This is the upper arm on the crank side of a trailer's scissor jack. It joins the head to the elbow. Dimensions are from the head pivot, with the arm level.

- Head pivot: a 12.7 mm sleeve, with 58.6 mm between its side washers.
- Elbow: a 26 mm pin at 280 mm, with 59 mm between its end rings. A lower arm 52 mm wide folds inside. The jack's screw crosses the pin and stays level; its drive nut, 33.5 mm over the corners, starts 14 mm outside the pin's centre.
- Swing: 4 to 74 degrees below level.
- The opposite arm pivots 52 mm away and must turn equally. It has teeth at 26 mm pitch radius, ten to the circle, centred 113, 149 and 185 degrees from its length, measured through its underside. Their pressure angle is 27 degrees, and their roots lie at 20.6 mm.
- The trailer's frame is 31 mm above the pivot.
- Folded, the foot's wall rims, 3.5 mm thick, lie 31.5 mm below the pivot, flat out to 23 mm from it. They are 52.6 mm apart at the pivot and 54.2 mm where the flat ends. The arm should rest there without rattling.
- Load: 14.2 kN in compression.
- A flat place for a 45 by 152 mm label.
- Outdoors, in salt; 100,000 a year.

The lower arm has to fold inside, so this is a channel, open underneath: 58 mm wide in 2.5 mm S355, which leaves 0.5 mm a side around the lower arm. It is blanked, pressed, pierced through both walls in line, and powder coated.

The opposite arm's teeth fix mine. They sit half a pitch round, at 95, 131 and 167 degrees, with 0.5 mm of backlash for coat and play. Their tips reach 30.8 mm, so they stay under the frame at any angle. Behind them each wall has a lug that comes down to the foot's rim with 0.2 mm of play.

The label needs the web's full 45 mm of flat, so there is no long rib. It lies between a 12.5 mm hole and a 6 mm high hump that stiffens the web near the elbow. The web ends 25 mm short of the pin's centre, clear of the drive nut, which at 74 degrees reaches back 33.5 / 2 x sin 74 - 14 x cos 74 = 12 mm along the arm. The walls deepen into ears of 20 mm radius round the pin, where the bearing pressure is 14,200 / (2 x 2.5 x 26) = 109 MPa. On the head's thinner sleeve it is 14,200 / (2 x 2.5 x 12.7) = 224 MPa, still below the steel's yield of 355 MPa.

CAD program (FreeCAD, mm):

```python
"""Drive arm."""

import FreeCAD as App
import Part
from FreeCAD import Vector
from math import acos, asin, atan2, cos, degrees, radians, sin, sqrt, tan

ARM = 280  # pivot to trunnion
PIVOT_Y = 26  # half the bolt spacing, and the pitch radius of the teeth
FOOT_BOLT_Z = 38
RISE = 20.5  # of each arm when folded
SHUT = degrees(asin(RISE / ARM))
ELBOW_Z = FOOT_BOLT_Z + RISE
TOP_BOLT_Z = ELBOW_Z + RISE
ARM_T, ARM_R = 2.5, 4  # sheet, inside bend radius
UPPER_W = 58
WEB_Z, WALL_EDGE = 27, 12  # the web's outer face over the line of the pivots, and the walls' free edge under it
EAR_R, EAR_OUT = 20, 2  # the ear's round end, and its centre beyond the trunnion
EAR_ROOT = 240  # the wall deepens from here, so that there is no neck beside the trunnion
PIVOT_HOLE, EAR_HOLE = 13, 26.4
WEB_FROM, WEB_TO, WEB_CORNER_R = 12, 255, 3
INNER_NOTCH, OUTER_NOTCH = 10, 6  # depth of the arcs that end the web
WEB_HOLE_D, WEB_HOLES = 12.5, (49, 232)
HUMP_FROM, HUMP_FULL, HUMP_R, HUMP_H = 215, 228, 11, 6  # its tip, where it reaches full height, radius, height
TEETH, WALL_TEETH, PRESSURE, BACKLASH = 10, 3, 27, 0.5  # to the full circle and on a wall; the backlash allows for the coat and the pivots' play
TIP_R, ROOT_R, TIP_FILLET, ROOT_FILLET = 30.8, 20.6, 0.8, 2.5  # a contact ratio of 1.13
FAR_TOOTH = 185  # the last one, in degrees from the arm's length, away from the web
DRIVE_TOOTH = FAR_TOOTH - 180 / TEETH
LUG_FROM, LUG_TO, LUG_ROOT, LUG_PLAY = 17, 27, 44, 0.2  # folded, the upper arms' lugs stand on the foot's walls
FOOT_H = 47.5


def polar(r, angle):
    """A point in the plane of the walls, about the pivot."""
    return Vector(0, r * cos(radians(angle)), r * sin(radians(angle)))


def arc(start, end, centre):
    """The shorter arc between two points about a centre."""
    middle = (start + end) * 0.5 - centre
    middle.normalize()
    return Part.Arc(start, centre + middle * start.distanceToPoint(centre), end).toShape()


def rounded(before, corner, after, r):
    """A filleted corner, as steps of an outline: (end point, centre of the arc or None for a line)."""
    a, b = before - corner, after - corner
    a.normalize()
    b.normalize()
    half = a.getAngle(b) / 2
    inward = a + b
    inward.normalize()
    return [
        (corner + a * (r / tan(half)), None),
        (corner + b * (r / tan(half)), corner + inward * (r / sin(half))),
    ]


def tooth(at):
    """One stub tooth at an angle, as steps of an outline. Each flank is the involute's arc at the pitch point."""
    half = 90 / TEETH - degrees(BACKLASH / 4 / PIVOT_Y)
    centre_r = PIVOT_Y * cos(radians(PRESSURE))
    flank_r = PIVOT_Y * sin(radians(PRESSURE))

    def fillet_angle(r, to_flank):
        """From the tooth's middle to the centre of a fillet, given its distances from the pivot and the flank's centre."""
        return half - PRESSURE + degrees(acos((r**2 + centre_r**2 - to_flank**2) / (2 * r * centre_r)))

    root = fillet_angle(ROOT_R + ROOT_FILLET, flank_r + ROOT_FILLET)
    tip = fillet_angle(TIP_R - TIP_FILLET, flank_r - TIP_FILLET)
    sides = []
    for side in (-1, 1):
        flank_c = polar(centre_r, at + side * (half - PRESSURE))
        root_c = polar(ROOT_R + ROOT_FILLET, at + side * root)
        tip_c = polar(TIP_R - TIP_FILLET, at + side * tip)
        points = [
            polar(ROOT_R, at + side * root),
            flank_c + (root_c - flank_c) * (flank_r / (flank_r + ROOT_FILLET)),
            flank_c + (tip_c - flank_c) * (flank_r / (flank_r - TIP_FILLET)),
            polar(TIP_R, at + side * tip),
        ]
        sides.append((points, [root_c, flank_c, tip_c]))
    (up, up_centres), (down, down_centres) = sides
    return list(zip(up, [Vector(), *up_centres])) + list(zip(down[::-1], [Vector(), *down_centres[::-1]]))


def wall_outline(last_tooth):
    """An arm's wall in (y, z), run on past the web."""
    lug_face = [
        Vector(0, y, y * tan(radians(SHUT)) - (TOP_BOLT_Z - FOOT_H - LUG_PLAY) / cos(radians(SHUT)))
        for y in (LUG_FROM, LUG_TO)
    ]
    lug_root = Vector(0, LUG_ROOT, -WALL_EDGE)
    web_h = WEB_Z + 2 * HUMP_H
    ear_y = ARM + EAR_OUT
    ear_top = Vector(0, ear_y, EAR_R)
    ear_root = Vector(0, EAR_ROOT, -WALL_EDGE)
    web_start, web_end = Vector(0, WEB_FROM, web_h), Vector(0, WEB_TO, web_h)
    heel = Vector(0, -sqrt(ROOT_R**2 - EAR_R**2), EAR_R)

    # the web's end, its top and the heel
    steps = rounded(ear_top, Vector(0, WEB_TO, EAR_R), web_end, WEB_CORNER_R)
    steps += [(web_end, None), (web_start, None)]
    steps += rounded(web_start, Vector(0, WEB_FROM, EAR_R), heel, WEB_CORNER_R)
    steps.append((heel, None))

    for i in range(WALL_TEETH):
        steps += tooth(-last_tooth + i * 360 / TEETH)

    # the lug, which rises from the root circle along a radius
    lug_angle = degrees(atan2(lug_face[0].z, lug_face[0].y))
    fillet_r = ROOT_R + ROOT_FILLET
    fillet_angle = lug_angle - degrees(asin(ROOT_FILLET / fillet_r))
    steps += [
        (polar(ROOT_R, fillet_angle), Vector()),
        (polar(sqrt(fillet_r**2 - ROOT_FILLET**2), lug_angle), polar(fillet_r, fillet_angle)),
    ]
    steps += rounded(Vector(), lug_face[0], lug_face[1], 2)
    steps += rounded(lug_face[0], lug_face[1], lug_root, 2)
    steps += rounded(lug_face[1], lug_root, ear_root, 15)

    # the free edge, down to the ear
    steps += rounded(lug_root, ear_root, Vector(0, ear_y, -EAR_R), 15)
    slope = degrees(atan2(EAR_R - WALL_EDGE, ear_y - EAR_ROOT))
    ear_start = Vector(0, ear_y, 0) + polar(EAR_R, -90 - 2 * slope)
    steps.append((ear_start, None))

    edges = []
    start = ear_top
    for end, centre in steps:
        if centre is None:
            edges.append(Part.LineSegment(start, end).toShape())
        else:
            edges.append(arc(start, end, centre))
        start = end
    edges.append(Part.Arc(ear_start, Vector(0, ear_y + EAR_R, 0), ear_top).toShape())
    return Part.Face(Part.Wire(edges))


def web_cuts(width):
    """The arcs that end an arm's web, seen from above."""
    flat = width / 2 - ARM_T - ARM_R
    cuts = []
    for y, depth in ((WEB_FROM, INNER_NOTCH), (WEB_TO, -OUTER_NOTCH)):
        right, left = Vector(flat, y, 0), Vector(-flat, y, 0)
        notch = Part.Wire([
            Part.Arc(right, Vector(0, y + depth, 0), left).toShape(),
            Part.LineSegment(left, right).toShape(),
        ])
        cuts.append(Part.Face(notch).extrude(Vector(0, 0, 2 * WEB_Z)))
    return cuts


def channel_form(width, inset):
    """A channel's outer face (inset 0) or inner face (inset ARM_T), as a block."""
    top = WEB_Z - inset
    block = Part.makeBox(width - 2 * inset, ARM + 100, 80, Vector(inset - width / 2, -50, top - 80))
    bends = [e for e in block.Edges if e.CenterOfMass.z > top - 0.01 and abs(e.CenterOfMass.x) > 1]
    return block.makeFillet(ARM_R + ARM_T - inset, bends)


def drive_arm_form(inset):
    channel, axis_z = channel_form(UPPER_W, inset), WEB_Z + HUMP_H - HUMP_R
    nose_r = ((HUMP_FULL - HUMP_FROM) ** 2 + HUMP_H**2) / (2 * HUMP_H)

    def nose(angle):
        r = nose_r - inset
        return Vector(HUMP_R - nose_r + r * cos(radians(angle)), HUMP_FULL - r * sin(radians(angle)), axis_z)

    full = Vector(HUMP_R - inset, HUMP_FULL, axis_z)
    sides = Part.makePolygon([
        nose(64),
        Vector(0, nose(64).y, axis_z),
        Vector(0, ARM + 50, axis_z),
        Vector(HUMP_R - inset, ARM + 50, axis_z),
        full,
    ])
    profile = Part.Wire([Part.Arc(full, nose(32), nose(64)).toShape(), *sides.Edges])
    hump = Part.Face(profile).revolve(Vector(0, 0, axis_z), Vector(0, 1, 0), 360)

    form = hump.fuse(channel).removeSplitter()
    foot = [
        e
        for e in form.Edges
        if abs(e.CenterOfMass.z - WEB_Z + inset) < 0.01
        and abs(e.CenterOfMass.x) < HUMP_R
        and HUMP_FROM - 1 < e.CenterOfMass.y < ARM + 40
    ]
    return form.makeFillet(1 + inset, foot)


width = UPPER_W
outer = drive_arm_form(0)
inner = drive_arm_form(ARM_T)
holes = WEB_HOLES[:1]

walls = wall_outline(DRIVE_TOOTH).translated(Vector(-width, 0, 0)).extrude(Vector(2 * width, 0, 0))
pivot_holes = [
    Part.makeCylinder(d / 2, 2 * width, Vector(-width, y, 0), Vector(1, 0, 0))
    for y, d in ((0, PIVOT_HOLE), (ARM, EAR_HOLE))
]
web_holes = [Part.makeCylinder(WEB_HOLE_D / 2, 2 * WEB_Z, Vector(0, y, 0)) for y in holes]

result = (
    walls.cut(pivot_holes)
    .common(outer)
    .cut(inner)
    .cut(web_cuts(width))
    .cut(web_holes)
)
Part.show(result)
```
